Heat pipes bring 45 W from a processor to a flat metal base, 70 mm along the air and 69 mm across it. Design the fins that go on top.

Two pipes, each 9.3 mm wide, lie flush in the base's top face, 7.25 mm either side of its middle, and run across the air. The underside of the next card is 17.4 mm above the base. Air passes at about 3 m/s. Mass counts, because the card is carried by hand. 10,000 a year.

Much fin area in little height and mass calls for thin sheet. I stack 33 plates of aluminium 1050, each 0.3 mm thick, at 2.1 mm pitch. They are 70 mm long in the air's direction and 13 mm high, which leaves 4.4 mm under the next card. The stack is 67.5 mm across and stays on its base.

The area is about 0.057 m². At an assumed 50 W/m²K, 45 W warms the fins by some 16 K over the air.

Each plate has a flange along its foot that reaches the next plate. Together the flanges make a closed floor, which solders to the base and directly to the pipes. Four flanges at the top, 6 mm wide, lock the plates to each other and hold the pitch.

The plates are stamped and zipped together. Solder doesn't wet bare aluminium readily, so the stack is nickel-plated first.

The part in FreeCAD (millimetres):

```python
"""Fin stack. Plates in x and y, stacked along z."""

import FreeCAD as App
import Part
from FreeCAD import Vector

BASE = (70, 69, 4.76)
STACK_FINS, FIN_PITCH, FIN_T, FIN_H, LOCK_W, LOCK_XS = 33, 2.1, 0.3, 13, 6, [-19, -6.3, 6.3, 19]

length = (STACK_FINS - 1) * FIN_PITCH + FIN_T
fins = [
    Part.makeBox(BASE[0], FIN_H, FIN_T, Vector(-BASE[0] / 2, 0, k * FIN_PITCH))
    for k in range(STACK_FINS)
]
back = Part.makeBox(BASE[0], FIN_T, length, Vector(-BASE[0] / 2, 0, 0))
locks = [
    Part.makeBox(LOCK_W, FIN_T, length, Vector(x - LOCK_W / 2, FIN_H - FIN_T, 0))
    for x in LOCK_XS
]
stack = back.multiFuse(fins + locks).removeSplitter()

result = stack
Part.show(result)
```
